Cabinet body of a benchtop shaking incubator. In mm: x from the middle, y from the front, z from the underside.
- Base: 800 × 555, M6 screws at x ±300, y 25/530.
- Top cover: at z 618, M6 at x ±381, y 20/535.
- Drive axis: x −82.5, y 273. From it, the steel drive plate at z 50 has M6 at x −135/135/330, y ±165. An 80 mm bearing housing and four 30 mm posts (±190/±150) pass the floor, with O-ring seats at z 75.
- Table: sweeps 529 × 469 at z 147.
- Door: opening 520 wide about x −82.5, z 115–580; hinges right, z 130/544; strikes x −376, z 95/580; door switch's magnet x −376, z 180; door cable x 352, z 400.
- Right: 90 wide heater duct, its cover's M4 at y 93/453, x 183 (z 120) and x 296 (z 617); panel 460 × 528 centred at y 296, z 335, M4 at y 74/518, z 101/335/569; upright motor reaching 96.2 inward from the side.
- Rear: G1/4 drain; 16 mm vents at x 60, z 570 and x 240, z 280.
- Underside: cover 687 × 434 centred at x 3.5, y 273, M4 at x −310/10/330, y 67/479.
- Holds 2 litres spilt; 65 °C; ethanol.
- Shaking force 134 N.
- 600 yearly.

One piece has to insulate, hold a spill and carry the drive. I mould it in integral-skin polyurethane foam of about 0.3 g/cm³ and paint it. Sheet steel would need separate insulation and would put seams in the basin. Reaction moulding suits 600 a year.

The cores need 1° of draft and round corners. The chamber therefore narrows downward, and at table height 8 mm remains in front of and behind the sweep.

The basin falls 1% to a sump at the drain. Two litres over about 0.25 m² stand 8 mm deep. Round the five floor holes I raise level seats, since O-rings can't seal evenly on a slope. The duct's floor is 5 mm above the door sill, out of the spill's reach.

The electrical bay is 97 mm deep, just enough for the motor. Foam holds no thread, so screws go into closed brass inserts, and at the hinges into aluminium blocks, all moulded in.

CAD program (CadQuery, mm):

```python
"""Housing. Heights are from the bench, 120 below the underside from which the brief counts z."""

import math
import cadquery as cq

WIDTH, DEPTH, HEIGHT, BASE_H = 800, 555, 805, 120
SIDE = WIDTH / 2
RIM_Z, EDGE_R, DRAFT = 738, 8, 1
AXIS_X, AXIS_Y = -82.5, 273  # the drive's axis; window and opening are centred on it
PLATE_Z, FLOOR_T = 170, 25  # top of the drive plate, and the level seats of the drive's seals over it
CHAMBER_X, CHAMBER_Y, CHAMBER_R, BASIN_R = (-366, 285), (22, 524), 20, 8  # at the rim, with the air duct
BASIN_X, BASIN_Z, BASIN_FALL = (CHAMBER_X[0], 174), 188, 0.01  # the floor falls to the sump from the front and both sides
SHELF_Z = 240  # the air duct's floor, above the door's sill and out of the reach of spills
OPENING_X, OPENING_Z = (AXIS_X - 260, AXIS_X + 260), (235, 700)
DRIVE_BAY_X, DRIVE_BAY_Y = (-320, 387), (80, 466)
BOTTOM_X, BOTTOM_Y, BOTTOM_Z = (-340, 347), (56, 490), 125  # the cover drops out between the base's rails
PANEL_W, PANEL_H, PANEL_T, PANEL_Y, PANEL_Z, PANEL_LAP = 460, 528, 1.9, 296, 455, 18  # right side
BAY_DEPTH = 97  # electrical bay behind the side panel
SHEET, GAP = 1.21, 0.8  # thin covers, and the room round each in its rebate
INSERTS = {4: (6, 10), 6: (8, 14)}  # closed moulding-in inserts by their thread: outside, length
TOP_SCREWS = [(x, y) for x in (-381, 381) for y in (20, DEPTH - 20)]
BASE_BOLTS = (-300, 300)
BASE_SCREWS = [(x, y) for x in BASE_BOLTS for y in (25, DEPTH - 25)]
BOTTOM_SCREWS = [(x, y) for x in (-310, 10, 330) for y in (BOTTOM_Y[0] + 11, BOTTOM_Y[1] - 11)]
PANEL_SCREWS = [(u * (PANEL_W / 2 - 8), v * (PANEL_H / 2 - 30)) for u in (-1, 1) for v in (-1, 0, 1)]
MAINS_WAY, SIGNAL_WAY, WAY_D = (340, 330), (340, 130), 20  # cable ways through the bay's roof
DRAIN_X, DRAIN_Z, DRAIN_D, DRAIN_L, SUMP_Y = AXIS_X, 186, 20, 24, 498
VENTS = [(60, 690), (240, 400)]
VENT_D = 16
SEAL_Y = (CHAMBER_Y[0] - 13, CHAMBER_Y[1] + 13)
LOOM = (352, 520)
LOOM_BORE = 20
HINGE_ZS = (270, 684)
HINGE_L = 40
HINGE_W = 30
HINGE_T = 2.5
HINGE_HOLE_X = -19
ANCHOR = (20, HINGE_L, 30)
ANCHOR_KEY = 8
ANCHOR_KEY_AT = 20
CATCHES = [(-376, 215), (-376, 700)]
REED = (-376, 300)
MAGNET_D, MAGNET_T, MAGNET_SUNK = 15, 5, 0.2  # sunk, so that the door lands on its bosses and never on a magnet
STRIKE_D, STRIKE_T = 20, 3.04  # flush in the housing; each magnet pulls on its strike with 38 N
CORNERS = [(x * 190, y * 150) for x in (-1, 1) for y in (-1, 1)]
BARREL_D = 80
POST_SHANK = 30
BARREL_FLANGE = 100
POST_FLANGE = 52
PLATE_SCREWS = [(x, y) for x in (-135, 135, 330) for y in (-165, 165)]
FLYWHEEL_D = 224
PULLEY_D = 50
BELT_LENGTH = 1292
BELT_SPARE = BELT_LENGTH - math.pi * (FLYWHEEL_D + PULLEY_D) / 2
MOTOR_X = round((BELT_SPARE + math.sqrt(BELT_SPARE**2 - 2 * (FLYWHEEL_D - PULLEY_D) ** 2)) / 4, 1)
MOTOR_POCKET_X = (MOTOR_X - 36.5, MOTOR_X + 44.5)
MOTOR_POCKET_Y = (-70, 32.5)
AIR_X = 195
AIR_FLANGE = (200, 305)
AIR_FOOT_SCREWS = [(AIR_X - 12, AXIS_Y + y) for y in (-180, 180)]
AIR_TOP_SCREWS = [(AIR_FLANGE[1] - 9, AXIS_Y + y) for y in (-180, 180)]
PANEL = cq.Plane((SIDE, PANEL_Y, PANEL_Z), (0, -1, 0), (-1, 0, 0))
FLANGE_Z = RIM_Z - SHEET
FLOOR_HOLES = [((0, 0), BARREL_D + 3, BARREL_FLANGE)] + [(place, POST_SHANK + 5, POST_FLANGE) for place in CORNERS]


def mid(span):
    return sum(span) / 2


def size(span):
    return span[1] - span[0]


def top(x, y, z):
    """A place from which a core reaches down."""
    return cq.Plane((x, y, z), (1, 0, 0), (0, 0, -1))


def bottom(x, y, z):
    """A place from which a core reaches up."""
    return cq.Plane((x, y, z), (1, 0, 0), (0, 0, 1))


def front(x, y, z):
    """A place from which a core reaches away from the viewer."""
    return cq.Plane((x, y, z), (1, 0, 0), (0, 1, 0))


def pocket(place, width, height, depth, radius, foot=0):
    """The drafted room that a core leaves behind a place."""
    outline = cq.Sketch().rect(width, height).vertices().fillet(radius)
    room = cq.Workplane(place).placeSketch(outline).extrude(depth, taper=DRAFT)
    if foot:
        room = room.faces(cq.selectors.DirectionMinMaxSelector(place.zDir)).edges().fillet(foot)
    return room


def rebate(place, xs, ys, depth, radius=4):
    return pocket(place, size(xs) + 2 * GAP, size(ys) + 2 * GAP, depth, radius)


def cored(place, d, depth):
    """The hole that a tapered pin leaves behind a place."""
    return cq.Workplane(place).circle(d / 2).extrude(depth, taper=DRAFT)


def pins(plane, origin, points, d, depth):
    return cq.Workplane(plane, origin=origin).pushPoints(points).circle(d / 2).extrude(depth)


def insert_rooms(d, plane, origin, points, way):
    """What the moulded-in brass inserts take up."""
    outside, length = INSERTS[d]
    return pins(plane, origin, points, outside, way * length)


def anchor_blank(place):
    width, height, depth = ANCHOR
    x, y, z = place.origin.toTuple()
    key = cq.Workplane("YZ", origin=(x, y + ANCHOR_KEY_AT, z)).circle(ANCHOR_KEY / 2).extrude(width, both=True)
    return cq.Workplane(place).rect(width, height).extrude(depth).cut(key)  # the polyurethane runs through it


def chamber():
    """The room over the duct's floor, and the basin beside it."""
    room = pocket(top(mid(BASIN_X), mid(CHAMBER_Y), RIM_Z), size(BASIN_X), size(CHAMBER_Y), RIM_Z - PLATE_Z, CHAMBER_R)
    profile = [(0, 0), (SIDE, BASIN_FALL * SIDE), (SIDE, HEIGHT), (-SIDE, HEIGHT), (-SIDE, BASIN_FALL * SIDE)]
    outline = cq.Wire.makePolygon(
        [cq.Vector(DRAIN_X + x, SUMP_Y + DEPTH, BASIN_Z - BASIN_FALL * DEPTH + z) for x, z in profile], close=True
    )
    slope = cq.Solid.extrudeLinear(outline, [], cq.Vector(0, -2 * DEPTH, 2 * DEPTH * BASIN_FALL))
    room = room.intersect(cq.Workplane(obj=slope))
    room = (
        room.edges()
        .filter(lambda edge: edge.BoundingBox().zmax < SHELF_Z and abs(edge.Center().x - DRAIN_X) > 1)
        .fillet(BASIN_R)
    )
    room = room.union(
        pocket(top(mid(CHAMBER_X), mid(CHAMBER_Y), RIM_Z), size(CHAMBER_X), size(CHAMBER_Y), RIM_Z - SHELF_Z, CHAMBER_R, 5)
    )
    for (x, y), _, flange in FLOOR_HOLES:  # seats for the O-rings
        seat = cq.Solid.makeCone(
            flange / 2 + 4, flange / 2 + 1, 10, pnt=cq.Vector(AXIS_X + x, AXIS_Y + y, PLATE_Z + FLOOR_T - 10)
        )
        room = room.cut(cq.Workplane(obj=seat))
    return room


def housing_hollows():
    """Rooms, rebates and holes, by the side from which each is cored; the first of a side is its main room."""
    return {
        "+Z": [
            chamber(),
            pocket(top(DRAIN_X, SUMP_Y, DRAIN_Z + 16), 30, 32, 20, 8),  # sump
            rebate(top(mid(AIR_FLANGE), AXIS_Y, RIM_Z), AIR_FLANGE, SEAL_Y, SHEET),
            *[cored(top(x, y, RIM_Z), WAY_D, 45) for x, y in (MAINS_WAY, SIGNAL_WAY)],
        ],
        "+X": [
            pocket(PANEL, PANEL_W - 2 * PANEL_LAP, PANEL_H - 2 * PANEL_LAP, BAY_DEPTH, 12, 5),  # electrical bay
            rebate(PANEL, (0, PANEL_W), (0, PANEL_H), PANEL_T),
        ],
        "-Z": [
            pocket(bottom(mid(DRIVE_BAY_X), AXIS_Y, BASE_H), size(DRIVE_BAY_X), size(DRIVE_BAY_Y), PLATE_Z - BASE_H, 10),  # drive bay
            pocket(bottom(AXIS_X + mid(MOTOR_POCKET_X), AXIS_Y + mid(MOTOR_POCKET_Y), PLATE_Z),
                   size(MOTOR_POCKET_X), size(MOTOR_POCKET_Y), 45, 5),
            rebate(bottom(mid(BOTTOM_X), AXIS_Y, BASE_H), BOTTOM_X, BOTTOM_Y, BOTTOM_Z - BASE_H),
            *[cored(bottom(AXIS_X + x, AXIS_Y + y, PLATE_Z), d, FLOOR_T) for (x, y), d, _ in FLOOR_HOLES],
        ],
        "-Y": [
            pocket(front(AXIS_X, 0, mid(OPENING_Z)), size(OPENING_X), size(OPENING_Z), 40, 12),  # door opening
            *[rebate(front(SIDE, 0, z - HINGE_L / 2), (-HINGE_W, HINGE_W), (0, HINGE_L), HINGE_T) for z in HINGE_ZS],
            cored(front(LOOM[0], 0, LOOM[1]), LOOM_BORE, 92),
            pins("XZ", (0, 0, 0), [REED], MAGNET_D + 0.2, -(MAGNET_T + MAGNET_SUNK)),
            pins("XZ", (0, 0, 0), CATCHES, STRIKE_D + 0.2, -STRIKE_T),
        ],
        "+Y": [
            pins("XZ", (0, DEPTH, 0), [(DRAIN_X, DRAIN_Z)], DRAIN_D + 0.2, DRAIN_L),
            pins("XZ", (0, DEPTH, 0), [(DRAIN_X, DRAIN_Z)], 9, 50),
            pins("XZ", (0, DEPTH, 0), VENTS, VENT_D, 45),
        ],
    }


def housing_inserts():
    return [
        insert_rooms(6, "XY", (0, 0, RIM_Z), TOP_SCREWS, -1),
        insert_rooms(6, "XY", (0, 0, BASE_H), BASE_SCREWS, 1),
        insert_rooms(6, "XY", (AXIS_X, AXIS_Y, PLATE_Z), PLATE_SCREWS, 1),
        insert_rooms(4, "XY", (0, 0, SHELF_Z), AIR_FOOT_SCREWS, -1),
        insert_rooms(4, "XY", (0, 0, FLANGE_Z), AIR_TOP_SCREWS, -1),
        insert_rooms(4, "XY", (0, 0, BOTTOM_Z), BOTTOM_SCREWS, 1),
        insert_rooms(4, "YZ", (SIDE - PANEL_T, PANEL_Y, PANEL_Z), PANEL_SCREWS, -1),
        *[anchor_blank(front(SIDE + HINGE_HOLE_X, HINGE_T, z - HINGE_L / 2)) for z in HINGE_ZS],
    ]


def housing_blank():
    return (
        cq.Workplane("XY", origin=(0, 0, BASE_H))
        .box(WIDTH, DEPTH, RIM_Z - BASE_H, centered=(True, False, False))
        .edges("|Z")
        .fillet(EDGE_R)
    )


housing = housing_blank()
for hollows in housing_hollows().values():
    for hollow in hollows:
        housing = housing.cut(hollow)
for room in housing_inserts():
    housing = housing.cut(room)

result = housing
```
